Sugar melts in a bowl spinning at 3,500 rpm and leaves through slots in its rim. Design the lid that closes it.

Datum: the bowl's rim face and axis.

1. The bowl is 100 mm across, with an 80 mm cavity.
2. It has 24 M3 threads on a 45 mm radius, the first at 0°. Between them lie 22 outlets, 5 mm wide and 0.3 mm deep, open toward the lid.
3. Two dowels stand up on that radius: 3 mm thick and 4 mm high at 7.5°, 4 mm thick and 3 mm high at 187.5°.
4. A 44 mm deflector disc hangs from the lid by one central M3 bolt. Its 10 mm hub ends 2 mm above the rim face, and the disc lies 3 mm below the hub's end.
5. Air brings the grains in through a 6 mm bore at 0.05 bar. It must escape when melt covers the outlets.
6. It runs at 180 °C, touches food and is washed often. 300 a year.

The lid is the roof of 0.3 mm slots, so a flat rim matters more than strength: 0.05 bar on the 80 mm cavity lifts it with only 25 N. I turn it from 6061, which conducts heat well, then drill it on the mill and anodise it clear for food.

It is 6 mm thick, with a 2 mm recess inside the cavity's diameter. That leaves a 10 mm wide ring to seat on the rim, and the deflector's hub meets the recess. The 24 bolt holes are 11.7 mm apart and hold the ring down on both sides of every outlet.

Six 5 mm vents on a 15 mm radius let the air out. Together they open 118 mm² against 28 mm² in the feed bore. They lie above the deflector, so grains thrown outward miss them. The two dowel holes differ, so the lid goes back only as it was balanced.

CAD program (build123d, mm):

```python
"""Head lid."""

import math
from collections import namedtuple
from build123d import *

Z = Vector(0, 0, 1)
PITCH = {3: 0.5, 4: 0.7, 5: 0.8, 6: 1.0, 8: 1.25, 12: 1.75, 16: 1.5, 19: 1.0}
CLEAR = {3: 3.4, 4: 4.5, 5: 5.5, 6: 6.6, 8: 9.0, 12: 13.0}
Holes = namedtuple("Holes", "at way d depth cut through", defaults=("drill", False))


def ring_of(r, count, start=0.0, centre=(0, 0)):
    """Points spaced evenly on a circle."""
    turns = [math.radians(start + 360 * k / count) for k in range(count)]
    return [(centre[0] + r * math.cos(a), centre[1] + r * math.sin(a)) for a in turns]


def level(points, z):
    return [(x, y, z) for x, y in points]


HEAD_R = 50
CAVITY_R = 40
LID_T = 6
LID_RECESS = 2
HEAD_LID = [(0, LID_RECESS), (CAVITY_R, LID_RECESS), (CAVITY_R, 0), (HEAD_R, 0), (HEAD_R, LID_T - 0.5), (HEAD_R - 0.5, LID_T), (0, LID_T)]
LID_BOLT_R, LID_BOLT_COUNT = 45, 24
LID_BOLTS = ring_of(LID_BOLT_R, LID_BOLT_COUNT)
LID_GAPS = ring_of(LID_BOLT_R, LID_BOLT_COUNT, 180 / LID_BOLT_COUNT)  # between two bolts lies an outlet or a dowel
Dowel = namedtuple("Dowel", "d length deep")
LID_DOWELS = {0: Dowel(3, 12, 8), LID_BOLT_COUNT // 2: Dowel(4, 8, 5)}  # unequal, so that the lid goes back only as it was balanced
LID_VENTS, LID_VENT_D = ring_of(15, 6), 5  # the conveying air leaves here while the melt covers the outlets


def outline(points):
    return Face(Wire.make_polygon(points))


def lathe(profile):
    """Revolves (radius, z) points about Z."""
    revolve(Plane.XZ * outline(profile), Axis.Z)


def pierce(points, way, d, depth):
    """Round holes from each point along a way."""
    add([Solid.make_cylinder(d / 2, depth, Plane(Vector(p), z_dir=way)) for p in points], mode=Mode.SUBTRACT)


def drilled(*sets):
    """Cuts Holes. A blind thread has three pitches of tap drill under it, and a seat over 5 mm across has a lead-in."""
    for h in sets:
        pierce(h.at, h.way, h.d, h.depth)
        if h.cut in ("bore", "ream") and h.d > 5:
            add([Solid.make_cone(h.d / 2 + 0.3, h.d / 2, 0.3, Plane(Vector(p), z_dir=h.way)) for p in h.at], mode=Mode.SUBTRACT)
        if h.cut == "tap" and not h.through:
            pierce(h.at, h.way, h.d - PITCH[h.d], h.depth + 3 * PITCH[h.d])


LID_HOLES = [Holes(level(LID_BOLTS, LID_T), -Z, CLEAR[3], LID_T, through=True), Holes([(0, 0, LID_T)], -Z, CLEAR[3], LID_T - LID_RECESS, through=True),
             Holes(level(LID_VENTS, LID_T), -Z, LID_VENT_D, LID_T - LID_RECESS, through=True),
             *[Holes([(*LID_GAPS[k], LID_T)], -Z, pin.d + 0.03, LID_T, "ream", True) for k, pin in LID_DOWELS.items()]]

with BuildPart() as lid:
    lathe(HEAD_LID)
    drilled(*LID_HOLES)

result = lid.part
```
